This is the left wall of the oil-filled chain case in the middle of a rotary tiller. Datum: the rotor's axis.

The case's edge is a U-shaped steel band, 4 mm thick, with an inside radius of 86 mm about the axis and straight legs up to 440 mm. The wall closes it oil-tight. A bearing hub enters at the axis with a 98 mm spigot and a 136 mm flange, held by six M8 screws on a 118 mm circle, the first at 30° from the horizontal.

The cross shaft runs 360 mm above the axis, inside a tube of 80 mm outside and 75 mm inside diameter that joins the wall's outer face. Welding is lined up by a mandrel in 74 mm bores there. A 12 mm pivot bolt for the chain slipper passes 66 mm ahead of the axis and 320 mm above it.

The chain pulls the two axes together with up to 8.1 kN, half of which comes in through this hub. The lower end runs in soil. 200 a year.

Everything on this wall is a hole in a flat plate, so I laser-cut it from S355 and weld it to the band.

The outline follows the band at a radius of 88 mm, halfway across its 4 mm edge. The plate rests on the inner half, and the outer half is left as a ledge for an oil-tight fillet weld.

The M8 screws set the thickness. Nuts inside would sit in the oil next to the chain, so the plate itself is tapped, and 8 mm gives a thread as deep as the screw is thick. These threads run through into the oil, so the screws go in with thread locker, which also seals them. Strength asks for far less: beside the hub's hole 78 x 8 mm of steel remain, and half of 8.1 kN loads them with 6.5 MPa.

The hub's hole is 98.4 mm, for an easy fit on the spigot. The upper bore is 74 mm for the mandrel, just inside the tube. The slipper's pivot gets 12.3 mm, and its bolt goes in with sealant, because the chain throws oil up there.

The model, in OpenSCAD:

```openscad
// Left case side.

$fn = 96;

HUB_D = 98;
CHAIN_CENTRES = 360;  // 0.8 short of a taut chain; the slipper takes up the slack
CASE_R = 86;
CASE_T = 4;
CASE_SIDE_T = 8;
CASE_TOP = 440;
INPUT_AT = [0, CHAIN_CENTRES];
INPUT_BORE = 74;
SLIPPER_PIN = 12;
SLIPPER_PIVOT = [320, 20];  // along the case wall, and in from it

function polar(r, degrees) = [r * cos(degrees), r * sin(degrees)];

function circle_of(d, count, start = 0) =
    [for (k = [0 : count - 1]) polar(d / 2, start + 360 * k / count)];

function on_wall(p) = [p[1] - CASE_R, p[0]];

ROTOR_HUB_BOLTS = circle_of(118, 6, 30);

module holes(d, points) {
    for (p = points)
        translate(p) circle(d = d);
}

// A U about the rotor's axis.
module case_outline(r) {
    circle(r, $fn = 360);
    translate([-r, 0]) square([2 * r, CASE_TOP]);
}

// laps half of the band's edge, and leaves the rest for the weld
linear_extrude(CASE_SIDE_T)
    difference() {
        case_outline(CASE_R + CASE_T / 2);
        holes(HUB_D + 0.4, [[0, 0]], $fn = 192);
        holes(8, ROTOR_HUB_BOLTS);
        holes(INPUT_BORE, [INPUT_AT], $fn = 192);
        holes(SLIPPER_PIN + 0.3, [on_wall(SLIPPER_PIVOT)]);
    }
```
